At the centre of a three-jaw gear puller, this piece rides on an M10 × 1.5 right-hand screw and passes its 10 kN thrust to three jaws at 120°, each hung on a pair of flat links. Measured from the screw's axis and the piece's mid-plane, each pair lies 6.5 mm apart on a 5 mm cross bolt, 19 mm out in the mid-plane, and swings on ends of 7 mm radius, from 86° toward the work to 69° away from it; each jaw's tail needs a stop 29.5 mm out, and on 20 mm work its round end (7 mm radius, centred 33.9 mm out and 7.7 mm toward the work) must press on the stop's corner at roughly 45°. A pair pulls 4.7 kN at 45° to the mid-plane on wide work and 6.4 kN at 70° on small, where the tail pushes back with 3.6 kN; 20,000 are needed a year, for oily, damp workshops.

Three short arms on a threaded hub would waste most of a bar, so I drop forge the piece in C45 along the screw's axis, temper it and blacken it. The hub is 19.5 mm across and 14 mm high, which leaves 13 mm of thread between the countersinks.

The links' ends come within 12 mm of the axis. The 3 mm blends between hub and lugs end at 11.1 mm, so they stay clear.

Small work stresses a lug most. The tail bends it at its cross hole with up to 2.7 kN × 10.5 mm = 28 N m, on a section modulus near 105 mm³, or some 270 MPa. The lug tapers to about 4.8 mm at its end, so that the tail's round end meets its corner obliquely.

Forged walls need 5° of draft, but the links need parallel faces. Trimming the flash shears a square band 6.5 mm across, and the links lie on that. Only the thread, its countersinks and the 5.2 mm cross holes are machined.

The model, in FreeCAD:

```python
"""Yoke."""

import math

import FreeCAD as App
import Part
from FreeCAD import Vector

DRAFT = 5  # forged walls
EYE_T = 6.5  # trimmed lug, where the links lie on it
PIVOT_HOLE = 5.2  # plain holes for the M5 bolts
THREAD_D = 10
ARMS = (210, 330, 90)
HUB_D, HUB_H, HUB_BLEND = 19.5, 14, 3
LUG_R, LUG_END_H, LUG_CORNER = 29.5, 4, 2  # the tails ride up on these low ends, which keeps the hooks on small work
TRIM = 0.2  # sheared off with the flash: it leaves a square band, to size, on which the links lie
YOKE_EDGE = 1
PIVOT_R = 19
MOUTH_D = 11  # countersinks of the thread
LINK_T = 1.5
GRIP = EYE_T + 2 * LINK_T  # the shank is plain through both links

ORIGIN, Z = Vector(0, 0, 0), Vector(0, 0, 1)
STEP = 360 / len(ARMS)


def polar(radius, angle, center=ORIGIN):
    return center + Vector(radius * math.cos(angle), radius * math.sin(angle), 0)


def make_star(margin=0):
    hub_r = HUB_D / 2 + margin
    blend_r = HUB_BLEND - margin
    corner_r = LUG_CORNER + margin

    # centers of the roundings, the same for every margin
    blend_y = EYE_T / 2 + HUB_BLEND
    blend = Vector(math.sqrt((HUB_D / 2 + HUB_BLEND) ** 2 - blend_y**2), blend_y, 0)
    corner = Vector(LUG_R - LUG_CORNER, EYE_T / 2 - LUG_CORNER, 0)
    blend_angle = math.atan2(blend.y, blend.x)

    # one side of a lug, from its end to the hub
    left = [
        corner + Vector(corner_r, 0, 0),
        polar(corner_r, math.pi / 4, corner),
        corner + Vector(0, corner_r, 0),
        blend - Vector(0, blend_r, 0),
        polar(blend_r, blend_angle / 2 - 3 * math.pi / 4, blend),
        polar(hub_r, blend_angle),
    ]
    right = [Vector(p.x, -p.y, 0) for p in left]
    step = math.radians(STEP)
    lug = [
        Part.Arc(right[5], right[4], right[3]).toShape(),
        Part.LineSegment(right[3], right[2]).toShape(),
        Part.Arc(right[2], right[1], right[0]).toShape(),
        Part.LineSegment(right[0], left[0]).toShape(),
        Part.Arc(left[0], left[1], left[2]).toShape(),
        Part.LineSegment(left[2], left[3]).toShape(),
        Part.Arc(left[3], left[4], left[5]).toShape(),
        Part.Arc(left[5], polar(hub_r, step / 2), polar(hub_r, step - blend_angle)).toShape(),
    ]
    return Part.Wire([e.rotated(ORIGIN, Z, i * STEP) for i in range(len(ARMS)) for e in lug])


def make_yoke_forging():
    # the lugs taper toward their ends
    middle, end = Vector(HUB_D / 4, 0, HUB_H / 2), Vector(LUG_R + 1, 0, LUG_END_H / 2)
    dx, dz = end.x - middle.x, middle.z - end.z
    crown_r = (dx**2 + dz**2) / (2 * dz)
    half = math.atan2(dz, dx)
    on_arc = middle + Vector(crown_r * math.sin(half), 0, crown_r * (math.cos(half) - 1))
    top, foot = Vector(0, 0, HUB_H / 2), Vector(LUG_R + 1, 0, 0)
    profile = Part.Wire(
        [
            Part.LineSegment(ORIGIN, top).toShape(),
            Part.LineSegment(top, middle).toShape(),
            Part.Arc(middle, on_arc, end).toShape(),
            Part.LineSegment(end, foot).toShape(),
            Part.LineSegment(foot, ORIGIN).toShape(),
        ]
    )
    envelope = Part.Face(profile).revolve(ORIGIN, Z, 360)
    trimmed = Part.Face(make_star()).extrude(Vector(0, 0, HUB_H))

    height = HUB_H / 2 + 1
    narrowed = make_star(TRIM - height * math.tan(math.radians(DRAFT)))
    narrowed.translate(Vector(0, 0, height))
    forging = Part.makeLoft([make_star(TRIM), narrowed], True, True).common(envelope)

    # outline of the crown
    outline = [
        e for e in forging.Edges if all(v.Point.z > 1 and v.Point.Length > HUB_D / 2 for v in e.Vertexes)
    ]
    forging = forging.makeFillet(YOKE_EDGE, outline).common(trimmed)
    return forging.fuse(forging.mirror(ORIGIN, Z)).removeSplitter()


mouth_h = (MOUTH_D - THREAD_D) / 2
mouth = Part.makeCone(THREAD_D / 2, MOUTH_D / 2, mouth_h, Vector(0, 0, HUB_H / 2 - mouth_h))
thread = Part.makeCylinder(THREAD_D / 2, HUB_H, Vector(0, 0, -HUB_H / 2))
yoke = make_yoke_forging().cut(thread).cut(mouth).cut(mouth.mirror(ORIGIN, Z))

pivot = Part.makeCylinder(PIVOT_HOLE / 2, GRIP, Vector(PIVOT_R, -GRIP / 2, 0), Vector(0, 1, 0))
for i in range(len(ARMS)):
    yoke = yoke.cut(pivot.rotated(ORIGIN, Z, i * STEP))

result = yoke
Part.show(result)
```
